- Holds up the curved rear door of a robot's housing, and covers the joint between the door and the housing's top.
- Datum: the centre of the door's curve, at the level of the top's upper face.
- The door is 1.2 mm sheet steel, inside radius 255.5 mm, spanning 69° each side of the centreline. Its upper edge lies at datum level. It weighs about 2 kg.
- The housing's top is flat and ends at 255 mm radius. It has M4 threads at 244.5 mm radius, 66° each side.
- Switches on the top reach out to 223 mm radius and must stay free.
- The door comes off from outside, with one tool.

The lip is a flat ring sector that lies on the housing's top and is welded along the door's upper edge. The 2 kg door then hangs on the top, and the two screws only keep it there.

It is laser-cut from 1.2 mm DC01, the same sheet as the door, so the two weld evenly and are coated together. The outer radius of 256.7 mm is flush with the door's outside. The inner radius is 233.5 mm, which overlaps the top by 21.5 mm and stays 10.5 mm clear of the switches.

The ring also stiffens the door's thin edge, because it stands square to it. Two 5 mm holes give the M4 screws 0.5 mm of play a side for the scatter of a welded door. They sit near the middle of the ring's width and about 13 mm from its ends.

The part in CadQuery (millimetres):

```python
"""Door lip. The brief's datum lies at (41, 0, 500) here, and z points up."""

from math import cos, radians, sin
import cadquery as cq

LEFT, RIGHT = (-1, 1)


def sind(a):
    return sin(radians(a))


def cosd(a):
    return cos(radians(a))


def polar(r, a):
    return r * cosd(a), r * sind(a)


SHELL_T = 1.2
COWL_TOP = 500
DOOR_X, DOOR_R, DOOR_ANGLE, DOOR_LIP = 41, 255.5, 69, 22
DOOR_SCREWS = [polar(DOOR_R - 11, a) for a in (-66, 66)]

OUTER_R = DOOR_R + SHELL_T
INNER_R = DOOR_R - DOOR_LIP

lip = (
    cq.Workplane("XY", origin=(DOOR_X, 0, COWL_TOP))
    .moveTo(*polar(INNER_R, LEFT * DOOR_ANGLE))
    .lineTo(*polar(OUTER_R, LEFT * DOOR_ANGLE))
    .threePointArc((OUTER_R, 0), polar(OUTER_R, RIGHT * DOOR_ANGLE))
    .lineTo(*polar(INNER_R, RIGHT * DOOR_ANGLE))
    .threePointArc((INNER_R, 0), polar(INNER_R, LEFT * DOOR_ANGLE))
    .close()
    .extrude(SHELL_T)
    .faces(">Z")
    .workplane(origin=(DOOR_X, 0, 0))
    .pushPoints(DOOR_SCREWS)
    .hole(5)
)

result = lip
```
